Each wheel of a small robot, 800 wheels a year, needs a housing that carries its axle and holds its gearbox, out in wet and grit. Measured along the axle from the mounting face, inside a wall 7 mm thick with a bore of 60.2 mm in the first 5 mm and 62 mm in the last 2 mm, two 25 × 52 × 15 bearings slid in from outboard lie between −34 and +32, a 32 × 52 × 7 lip seal and a circlip follow, and the turning hub starts at +44; four M8 screws come through the wall at ±33 along, ±22 up, and two 5 mm dowels at ±40 stand 5 mm out of it. Behind, at −47, sits a 68 mm square gearbox with a 45 mm pilot 2 mm long and M6 screws at ±26, ±26, giving up to 70 N m; the wheel loads the axle with up to 2 kN at +67, and the hull's floor is 37 mm below the axle.

Both bearings, the seal and the gearbox must share one axis, so I turn the housing from 6061-T6 bar and cut spigot, bearing bore and gearbox pilot in one chucking.

The 52 mm bore runs straight in to a shoulder at −34. A groove at +32 takes the circlip, and 7.85 mm remain outside it for the 7 mm seal. The spigot ends at +42, 2 mm short of the hub. An O-ring groove near its root seals it in the wall's bore.

The outer bearing carries 2 × 93.5/51 = 3.7 kN. Over 52 × 15 mm that presses with 4.7 MPa, so aluminium will do.

The flange is 98 mm across to hold the M8 threads, but that would hit the floor. Flats 68 mm apart leave 3 mm below and match the gearbox. M8 threads are 19 mm deep. Dowel holes are 5.3 mm, because the spigot centres the housing and the dowels only set its angle.

The part in build123d (millimetres):

```python
"""Bearing housing."""

from build123d import *

HALF_W = 200
SHEET = 2
DOUBLER_T = 5
DOWELS = [(-40, 0), (40, 0)]
DOWEL_HOLE = 5.3
DOWEL_DEPTH = 7
FLANGE_Y = HALF_W - SHEET - DOUBLER_T
HOUSING_D, HOUSING_FLATS, HOUSING_L, SPIGOT_D, SPIGOT_L = 98, 68, 47, 60, 42
DOUBLER_BORE = SPIGOT_D + 0.2
BEARING_OD = 52
BEARING_W = 15
INNER_BEARING_Y, OUTER_BEARING_Y = 159, 210
COLLAR_Y = OUTER_BEARING_Y + BEARING_W
LAND_D = 45
CIRCLIP_D = 55
CIRCLIP_GROOVE = 2.15
O_RING_Z = 2.8
O_RING_ROOT = DOUBLER_BORE - 4
O_RING_GROOVE = 3.3
HOUSING_SCREWS = [(i * 33, j * 22) for i in (-1, 1) for j in (-1, 1)]
GEAR_SCREWS = [(i * 26, j * 26) for i in (-1, 1) for j in (-1, 1)]
FIT = 0.02
TAP_DRILL = {3: 2.5, 4: 3.3, 5: 4.2, 6: 5, 8: 6.8}
HOUSING_TAP = (19, 23)
GEAR_TAP = (14, 18)
EDGE = 0.5  # lead-in chamfers
UP, DOWN = (Align.CENTER, Align.CENTER, Align.MIN), (Align.CENTER, Align.CENTER, Align.MAX)


def turned(*profile, mode=Mode.ADD):
    """Revolves a closed profile of (radius, z) points about Z."""
    with BuildSketch(Plane.XZ) as section:
        Polygon(*profile, align=None)
    revolve(section.sketch, Axis.Z, mode=mode)


def drilled(d, places, depth=None):
    with Locations(*places):
        Hole(d / 2, depth)


def tapped(d, places, thread, depth):
    """Blind threads that go down from each place."""
    with Locations(*places):
        Cylinder(d / 2, thread, align=DOWN, mode=Mode.SUBTRACT)
        Cylinder(TAP_DRILL[d] / 2, depth, align=DOWN, mode=Mode.SUBTRACT)


flange, spigot, bore, land = HOUSING_D / 2, (SPIGOT_D - 2 * FIT) / 2, BEARING_OD / 2, LAND_D / 2
shoulder = INNER_BEARING_Y - FLANGE_Y
with BuildPart() as housing:
    turned((land + EDGE, -HOUSING_L), (flange - EDGE, -HOUSING_L), (flange, EDGE - HOUSING_L), (flange, -EDGE), (flange - EDGE, 0), (spigot, 0),
           (spigot, SPIGOT_L - 1), (spigot - 1, SPIGOT_L), (bore + EDGE, SPIGOT_L), (bore, SPIGOT_L - EDGE), (bore, shoulder), (land, shoulder), (land, EDGE - HOUSING_L))
    with BuildSketch(Plane.XY.offset(O_RING_Z - O_RING_GROOVE / 2)):
        Circle(SPIGOT_D / 2 + 1)
        Circle(O_RING_ROOT / 2, mode=Mode.SUBTRACT)
    extrude(amount=O_RING_GROOVE, mode=Mode.SUBTRACT)
    with Locations((0, 0, COLLAR_Y - FLANGE_Y)):
        Cylinder(CIRCLIP_D / 2, CIRCLIP_GROOVE, align=UP, mode=Mode.SUBTRACT)
    Box(2 * HOUSING_D, HOUSING_FLATS, 4 * HOUSING_L, mode=Mode.INTERSECT)
    tapped(8, HOUSING_SCREWS, *HOUSING_TAP)
    drilled(DOWEL_HOLE, DOWELS, DOWEL_DEPTH)
    tapped(6, [Location((x, y, -HOUSING_L), (180, 0, 0)) for x, y in GEAR_SCREWS], *GEAR_TAP)

result = housing.part
```
